- Rack power strip's main body; closes front and sides.
- Datum: x from cord end, y from centreline, z from back. Front z 53, far end x 1490.
- Outlet blocks (x 321, 982, 1353) and controller (669.5): 147 × 52, rims resting at z 49.5. Blocks' M3 side screws: z 45.5, x ∓2 at ±y.
- Two outlets 103.3 either side of each block: bodies 36.8 square, catches 1.9 below front.
- Breakers, x 134, 795, 1166: rocker 35 × 19.5 at y −9.5; M3 screws ±22, ±9.5.
- Rear cover, 48.6 wide: seven M3 a side, z 10, every 235.5 from x 38.5.
- Shelf and bay, 48.6 wide: M3 at x 528, 578, 617, 732, z 23.5; these serrated screws earth them.
- End plate: 2 thick, ears 50.8 wide, z 15.5–46; 250 N inward.
- Plug push 100 N; hangers x 65, 1309.6, or sideways on M4. Five M5 earth leads; M5 front screw (19, −14).
- 4,000 yearly.

The cover, shelf and bay are 48.6 mm wide and the blocks are 52 mm, so two 1.5 mm walls fit with 0.4 mm of play. I fold a U from DC01 steel, open at the back for assembly.

The four seats are 147.6 mm long and cut 3.5 mm down, right through the bends, so each rim rests on the side walls. They are cut in the flat blank with the other openings: each runs 0.5 mm past the bends, and the press brake folds the lengths between. Only the walls then carry bending: 24 N m from a push at x 982, over about 750 mm³, gives 32 MPa.

The six openings for single outlets are 37 × 37.2 mm, and the catches hold behind their edges. M3 screw holes are 3.6 mm and countersunk, so no head widens the strip. Notches 2.3 mm deep at the far end let the end plate's ears bear on the walls.

The sides also have tapped M4 collars for hanging the strip sideways, and one wall has holes for five earth studs. Powder coat covers the rest, with threads and earth points masked. The countersinks for the cover, shelf, bay and outlet blocks count as earth points and stay bare, since the serrated screw heads bite there.

The part in FreeCAD (millimetres):

```python
"""Channel."""

import FreeCAD as App
import Part
from FreeCAD import Vector

LENGTH, WIDTH, FACE = 1490, 52, 53
WALL = 1.5  # front channel
END_T = 2  # end plates
NOTCH_L, NOTCH = 147, 3.5  # seats of the C13 blocks and the controller, right through the bends
SEAT_L = NOTCH_L + 0.6
CSK_D, COVER_SCREW_Z = 5.6, 10
CSK_HOLE = 3.6
COLLAR_H = 1.2
COVER_SCREW_X = [LENGTH / 2 + 235.5 * i for i in range(-3, 4)]
BUTTON_X = [65, 65 + 1244.6]  # tool-less rack keyholes, 49 in apart
SIDE_HOLE_STEP, SIDE_HOLE_Z = 24, 20  # M4 holes for hanging it by its side
END_EAR = (15.5, 46)
EAR_NOTCH = (END_T + 0.3, END_EAR[1] - END_EAR[0] + 1)  # the far plate's ears bear on the channel's walls in these
EARTH_SCREW = (19, -14)
BANK_X = [321, 982, 1353]
BREAKER_X = [x - 187 for x in BANK_X]
BREAKER_SCREWS = [(x, y) for x in (-22, 22) for y in (-9.5, 9.5)]
ROCKER_L = 35.5
ROCKER_W = 20
ROCKER_Y = -9.5
C19_X = 101.3
C19_SHIFT = 2
C19_HOLE = (37, 37.2)
BLOCK_SCREW_X, BLOCK_SCREW_Z = 2, -7.5
BANK_STUD_X = -150
STUD_Z = 42
WALL_STUDS = [
    App.Placement(Vector(x, WIDTH / 2, z), App.Rotation(Vector(1, 0, 0), -90))
    for x, z in [(40, 36), *((at + BANK_STUD_X, STUD_Z) for at in BANK_X), (BREAKER_X[2] - 42, STUD_Z)]]
DECK_SCREW_Z = 23.5
SHELF_SCREW_X = (528, 578)
BAY_SCREW_X = (617, 732)
CONTROL_X = 669.5
ORIGIN, DOWN = Vector(0, 0, 0), Vector(0, 0, -1)


def on_sides(xs, z, y=WIDTH / 2, shift=0):
    """Places on both sides of the case, their z pointing outward."""
    return [
        App.Placement(Vector(x - s * shift, s * y, z), App.Rotation(Vector(1, 0, 0), -90 * s))
        for x in xs for s in (-1, 1)]


def bar(width, height, r):
    """Solid bar as long as the channel, its upper edges rounded."""
    box = Part.makeBox(LENGTH, width, height, Vector(0, -width / 2, 0))
    edges = [e for e in box.Edges if e.BoundBox.ZMin > height / 2 and e.BoundBox.XLength > LENGTH / 2]
    return box.makeFillet(r, edges)


def copies(shape, places):
    """A copy of the shape at each place."""
    shapes = []
    for place in places:
        shape = shape.copy()
        shape.Placement = place
        shapes.append(shape)
    return shapes


def holes(places, d, depth):
    """Drills going down from each place."""
    return copies(Part.makeCylinder(d / 2, depth, ORIGIN, DOWN), places)


def opening(x, y, length, width):
    """Cutter for a rectangular opening in the face, centred on x, y."""
    return Part.makeBox(length, width, NOTCH, Vector(x - length / 2, y - width / 2, FACE - NOTCH))


def collars(body, places, t, d=3):
    """Drawn and tapped collars; each place lies on the face that stays flat, z pointing away from the collar."""
    bosses = holes(places, d + t, t + COLLAR_H)
    return body.fuse(bosses).removeSplitter().cut(holes(places, d, t + COLLAR_H))


COVER_SCREWS = on_sides(COVER_SCREW_X, COVER_SCREW_Z)
BLOCK_SCREWS = on_sides(BANK_X, FACE + BLOCK_SCREW_Z, shift=BLOCK_SCREW_X)
DECK_SCREWS = on_sides(SHELF_SCREW_X + BAY_SCREW_X, DECK_SCREW_Z)
FACE_SCREWS = [
    App.Placement(Vector(at + x, y, FACE), App.Rotation()) for at in BREAKER_X for x, y in BREAKER_SCREWS]
SIDE_HOLES = on_sides([x + step for x in BUTTON_X for step in (0, SIDE_HOLE_STEP)], SIDE_HOLE_Z)
C19_HOLE_X = [x + s * (C19_X + C19_SHIFT) for x in BANK_X for s in (-1, 1)]

openings = [opening(x, 0, SEAT_L, WIDTH) for x in BANK_X + [CONTROL_X]]
openings += [opening(x, 0, *C19_HOLE) for x in C19_HOLE_X]
openings += [opening(x, ROCKER_Y, ROCKER_L, ROCKER_W) for x in BREAKER_X]
openings.append(Part.makeCylinder(5.5 / 2, NOTCH, Vector(*EARTH_SCREW, FACE - NOTCH)))

# 90 degree countersink
screw = Part.makeCylinder(CSK_HOLE / 2, WALL, ORIGIN, DOWN).fuse(
    Part.makeCone(CSK_D / 2, 0, CSK_D / 2, ORIGIN, DOWN))

channel = bar(WIDTH, FACE, 2 * WALL).cut(bar(WIDTH - 2 * WALL, FACE - WALL, WALL))
channel = channel.cut(openings)
channel = channel.cut(copies(screw, COVER_SCREWS + BLOCK_SCREWS + DECK_SCREWS + FACE_SCREWS))
channel = collars(channel, SIDE_HOLES, WALL, 4)
channel = channel.cut(holes(WALL_STUDS, 5, WALL))  # clinch studs M5
channel = channel.cut(
    Part.makeBox(
        2 * EAR_NOTCH[0], WIDTH, EAR_NOTCH[1],
        Vector(LENGTH - EAR_NOTCH[0], -WIDTH / 2, (sum(END_EAR) - EAR_NOTCH[1]) / 2)))

result = channel
Part.show(result)
```
